A pipette sheds its tips by a finger lever, which people want on different sides of the grip. This part carries the lever round the neck and holds it where it is put, in steps no coarser than 20°.

Heights are from the grip's lower face:
- Neck: 10 mm across. Its flange is 2.5 mm above; a snap ring, 10.8 mm across, has its top 2.1 mm below.
- Grip: an opening 18.25 mm across round the neck, and two opposite ridges on the lower face, 1.6 mm wide and 0.7 mm high, 9.2 to 11 mm from the axis, flanks at 55°.
- Lever: 11 mm wide, on a 2 mm pin 5.5 mm below and 12 mm from the axis. Its fork swings down round the neck within 9.7 mm of the axis, and must rest against a stop 3.1 mm below.
- Springs push lever and collar up with about 10 N.
- The pin takes up to 95 N.
- The housing's top lies 9.5 mm below. The springs press it against the fork, so it sinks whenever the lever or the collar does.
- Steam, 121 °C. 3,000 a year.

The shape combines a bearing, a notched face and two pivot ears, which one moulding gives at once. PPS with 40% glass stays stiff at 121 °C.

The body is 24 mm across and 9 mm high, with a 15 mm hub that reaches up to 0.2 mm below the neck's flange. Its bore is 10.15 mm. A 20 mm skirt leaves room for the fork, and the ceiling inside is the lever's stop.

Twenty notches in the top face give steps of 18°. The springs press them onto the grip's ridges. To change place, the collar must drop by the ridges' 0.7 mm; the recess over the snap ring allows 0.9 mm.

The ears are 18 mm across outside, with a gap of 11.45 mm for the lever. That leaves about 3.3 mm each side, and 95 N on the pin bears with roughly 7 MPa. The 2.1 mm pin hole is formed by side pins in the mould.

The model, in CadQuery:

```python
"""Collar. z = 0 is its own lower face, 9 mm below the grip's.

The constants named _Z, and CEILING, count from a level 98.5 mm below the grip's lower face.
"""

import math
import cadquery as cq

DRAFT = 0.6
NECK_D = 10
NECK_RING_Z = 96
NECK_FLANGE_Z = 101
COLLAR_Z, COLLAR_H, COLLAR_D, COLLAR_WALL, COLLAR_STEP, CEILING, HUB_D = 89.5, 9, 24, 2, 2, 95.4, 15
HUB_Z = NECK_FLANGE_Z - 0.2
DETENTS, DETENT_R, DETENT_W, DETENT_H, DETENT_FLANK = 20, 10.1, 1.6, 0.7, 55  # the ejector springs press the collar's notches onto the handle's two ridges
COLLAR_DROP, RECESS_D = DETENT_H + 0.2, 12.4  # room over and round the snap ring
PIVOT_X = -12
PIVOT_Z = 93
PIVOT_D = 2
EARS_W = 18
EARS_H = 6.7
LEVER_W = 11


def turned(profile):
    """A solid of revolution about z from (diameter, height) corners."""
    return (
        cq.Workplane("XZ")
        .polyline([(d / 2, z) for d, z in profile])
        .close()
        .revolve(360, (0, 0, 0), (0, 1, 0))
    )


def lever_gap():
    return (
        cq.Workplane("XY", origin=(-COLLAR_D / 2, 0, 0))
        .rect(9.4, LEVER_W + 0.45)
        .extrude(EARS_H, taper=DRAFT)
    )


def detent(play):
    """A ridge under z = 0, along y on the -y side; with play, its notch."""
    root, height = (DETENT_W + play) / 2, DETENT_H + play
    tip = root - height / math.tan(math.radians(DETENT_FLANK))
    return (
        cq.Workplane("XZ", origin=(0, -DETENT_R, 0))
        .polyline([(-root, 0.5), (-root, 0), (-tip, -height), (tip, -height), (root, 0), (root, 0.5)])
        .close()
        .extrude(0.9 + 2.5 * play, both=True)
    )


ceiling, hub, pivot = CEILING - COLLAR_Z, HUB_Z - COLLAR_Z, PIVOT_Z - COLLAR_Z
skirt, seat = COLLAR_D - 2 * COLLAR_WALL, NECK_RING_Z + 0.4 + COLLAR_DROP - COLLAR_Z

# the ears taper both ways from the step
ears_outline = cq.Sketch().rect(8.4, EARS_W).vertices().fillet(1)
ears_origin = (PIVOT_X + 1.5, 0, COLLAR_STEP)
ears = (
    cq.Workplane("XY", origin=ears_origin)
    .placeSketch(ears_outline)
    .extrude(EARS_H - COLLAR_STEP, taper=DRAFT)
    .union(cq.Workplane("back", origin=ears_origin).placeSketch(ears_outline).extrude(1.2, taper=DRAFT))
    .cut(cq.Workplane("XY").circle(skirt / 2 + 0.5).extrude(COLLAR_H))
)

collar = (
    turned([(skirt, 0), (COLLAR_D - 1.9, 0), (COLLAR_D - 1.8, COLLAR_STEP), (COLLAR_D, COLLAR_STEP), (COLLAR_D - 0.2, COLLAR_H), (HUB_D, COLLAR_H), (HUB_D - 0.1, hub), (NECK_D + 0.15, hub),
            (NECK_D + 0.15, seat), (RECESS_D, seat), (RECESS_D, ceiling), (skirt - 0.1, ceiling)])
    .union(ears)
    .cut(lever_gap())
    .cut(
        cq.Workplane("XZ", origin=(PIVOT_X, 0, pivot))
        .circle((PIVOT_D + 0.1) / 2)
        .extrude(COLLAR_D / 2, both=True)
    )
)

notch = detent(0.1).translate((0, 0, COLLAR_H))
for i in range(DETENTS):
    collar = collar.cut(notch.rotate((0, 0, 0), (0, 0, 1), i * 360 / DETENTS))

result = collar
```
